The moving body of a covered slide has to join four guide blocks to a table that passes over the fixed cover. Heights are from the bed's underside and positions from the carriage's centre: the blocks' tops are at 43.5 mm, centred at ±40 mm both ways, with M4 threads on 26 mm squares; the drive's nut bracket, 43 mm wide, ends at 60 mm under a 1 mm shim and has four M5 threads, 4 and 21 mm from the centre on the side away from the motor, and two 4 mm dowels at 12.5 mm on that side, all at ±14 mm across. The bed's walls end at 42 mm; the cover is 135 mm wide, its skirts hang to 51 mm, its crown is at 71 mm inside and 73 mm outside, and the table's underside runs at 76 mm. The table is held by eight M3 screws, at ±14 and ±42 mm along the travel and ±73 mm across, and placed by two 3 mm dowels at ±64 mm along, 73 mm out on the right as one faces the motor. Each end bears a sensor flag on two M3 screws, 64.5 mm up and 9 and 17 mm left of centre as one looks outward. Two glides for the cover, 1.3 mm thick with 4 mm stems, sit on top at ±55 mm on the centre line. Rubber stops of 10 mm hit the ends at ±27.5 mm, 48.5 mm up. Drive thrust reaches 1,130 N and each side of the table up to 150 N; the carriage may be 180 mm wide, and 300 a year are needed.

The saddle must get from under the cover to above it, and the only way out is the 9 mm gap between walls and skirts. Its section is the same all along the travel, so I extrude it in 6063, cut it to 140 mm and mill the seats.

In the gap a wing 5 mm thick runs 1.5 mm above the walls and 2.5 mm below the skirts. Outside it, 7.5 mm cheeks rise to 76 mm, 2 mm clear of the cover, for a width of 154 mm. With 150 N on a cheek at 73 mm, the wing bends with 150 x 9.7 / 583 = 2.5 MPa.

In the middle a ridge rises to 68.5 mm. A channel 44.4 mm wide, with its roof at 61 mm, takes the bracket and shim. The ridge's flanks give the rubber stops full faces to hit.

All block and bracket screws go in from above, in counterbores. Two slip holes for dowels line the saddle up with the bracket.

The model, in CadQuery:

```python
"""Saddle."""

import cadquery as cq

PITCH = {2.5: 0.45, 3: 0.5, 4: 0.7, 5: 0.8, 6: 1, 8: 1.25}
TAP_DRILL = {2.5: 2.05, 3: 2.5, 4: 3.3, 5: 4.2, 6: 5, 8: 6.8}
CLEAR = {2.5: 2.9, 3: 3.4, 4: 4.5, 5: 5.5, 6: 6.6}
CBORE = {2.5: 5, 3: 6, 4: 7.5, 5: 9.5}
PRESS = 0.02  # seats of m6 dowels are reamed so much under


def grid(xs, ys):
    return [(x, y) for x in xs for y in ys]


def both(v):
    return (-v, v)


SEAT_Z = 19.5
AXIS_Z = 36  # motor and ball screw
RAIL_Y = 40
BLOCK_H = 24
BLOCK_X = 40
BLOCK_HOLES = grid(both(13), both(13))
BLOCKS = grid(both(BLOCK_X), both(RAIL_Y))
BRACKET_X = 18
BRACKET_W = 43
BRACKET_H = 48
BRACKET_SCREWS = grid((-22, -39), both(14))  # from the bracket's face against the nut's flange, which stands at BRACKET_X
BRACKET_DOWELS, DOWEL_DEPTH, DOWEL_SLIP = grid((-30.5,), both(14)), 6, 4.03
SHIM_T = 1  # on the bracket; picked from 0.9 to 1.1 in steps of 0.05 to bring the nut to the screw's height
CARRIAGE_L, CARRIAGE_W = 140, 154
SADDLE_Z = SEAT_Z + BLOCK_H
WING_Z, CHEEK_Y, CHEEK_Z = 48.5, 69.5, 76  # the cover has 2 mm of room to each side, and 3 mm above
DECK_Z, RIDGE_Y, RIDGE_Z = 52.5, 32.5, 68.5
DECK_Y = 60.3
CHANNEL_Y, CHANNEL_Z = BRACKET_W / 2 + 0.7, AXIS_Z + BRACKET_H / 2 + SHIM_T  # the roof clears the nut's flange by the shim
GLIDES = grid(both(55), (0,))
GLIDE_STEM = 4
BLOCK_SCREW_Z, BRACKET_SCREW_Z = 48, 63.5
TABLE_SCREW_Y = 73
TABLE_SCREWS = grid((-42, -14, 14, 42), both(TABLE_SCREW_Y))
TABLE_DOWELS = grid(both(64), (-TABLE_SCREW_Y,))
TABLE_DOWEL = 3
CHEEK_THREAD = 9
FLAG_Z = 64.5
FLAG_HOLES, FLAG_THREAD = (9, 17), 7


def symmetric(half):
    """The corners of the +u half, from the bottom up, and their mirror images."""
    return half + [(-u, v) for u, v in reversed(half)]


def drill_depth(size, depth):
    return depth + 3 * PITCH[size]


def tapped(body, plane, places, size, depth):
    return (
        body.copyWorkplane(cq.Workplane(plane))
        .pushPoints(places).hole(size, depth)
        .pushPoints(places).hole(TAP_DRILL[size], drill_depth(size, depth))
    )


def dowel_seat(body, plane, places, d):
    return (
        body.copyWorkplane(cq.Workplane(plane))
        .pushPoints(places).hole(d - PRESS, DOWEL_DEPTH + 0.5)
        .pushPoints(places).hole(d - 0.2, DOWEL_DEPTH + 1.5)
    )


def saddle_section():
    """The extrusion (y, z)."""
    side = CARRIAGE_W / 2
    half = [(CHANNEL_Y, CHANNEL_Z), (CHANNEL_Y, SADDLE_Z), (side, SADDLE_Z), (side, CHEEK_Z), (CHEEK_Y, CHEEK_Z),
            (CHEEK_Y, WING_Z), (63.3, WING_Z), (DECK_Y, DECK_Z), (RIDGE_Y, DECK_Z), (RIDGE_Y, RIDGE_Z)]
    return symmetric(half)


def block_screws():
    return [(x + u, y + v) for x, y in BLOCKS for u, v in BLOCK_HOLES]


def on_bracket(places):
    return [(BRACKET_X + x, y) for x, y in places]


saddle = (
    cq.Workplane("YZ")
    .polyline(saddle_section()).close()
    .extrude(CARRIAGE_L / 2, both=True)
    .edges("|X").filter(lambda e: abs(e.Center().z - WING_Z) < 0.01).fillet(0.5)
    .edges("|X").filter(lambda e: abs(abs(e.Center().y) - DECK_Y) < 0.01).fillet(1)
    .edges("|X").filter(lambda e: abs(abs(e.Center().y) - RIDGE_Y) < 0.01).fillet(1.5)
)

saddle = (
    saddle.copyWorkplane(cq.Workplane("XY", origin=(0, 0, RIDGE_Z)))
    .pushPoints(block_screws()).cboreHole(CLEAR[4], CBORE[4], RIDGE_Z - BLOCK_SCREW_Z)
    .pushPoints(on_bracket(BRACKET_SCREWS)).cboreHole(CLEAR[5], CBORE[5], RIDGE_Z - BRACKET_SCREW_Z)
    .pushPoints(on_bracket(BRACKET_DOWELS)).hole(DOWEL_SLIP)
    .pushPoints(GLIDES).hole(GLIDE_STEM)
)

cheek_top = cq.Plane(origin=(0, 0, CHEEK_Z), xDir=(1, 0, 0), normal=(0, 0, 1))
saddle = tapped(saddle, cheek_top, TABLE_SCREWS, 3, CHEEK_THREAD)
saddle = dowel_seat(saddle, cheek_top, TABLE_DOWELS, TABLE_DOWEL)

for end in both(1):
    end_face = cq.Plane(origin=(end * CARRIAGE_L / 2, 0, FLAG_Z), xDir=(0, end, 0), normal=(end, 0, 0))
    saddle = tapped(saddle, end_face, grid(FLAG_HOLES, (0,)), 3, FLAG_THREAD)

result = saddle
```
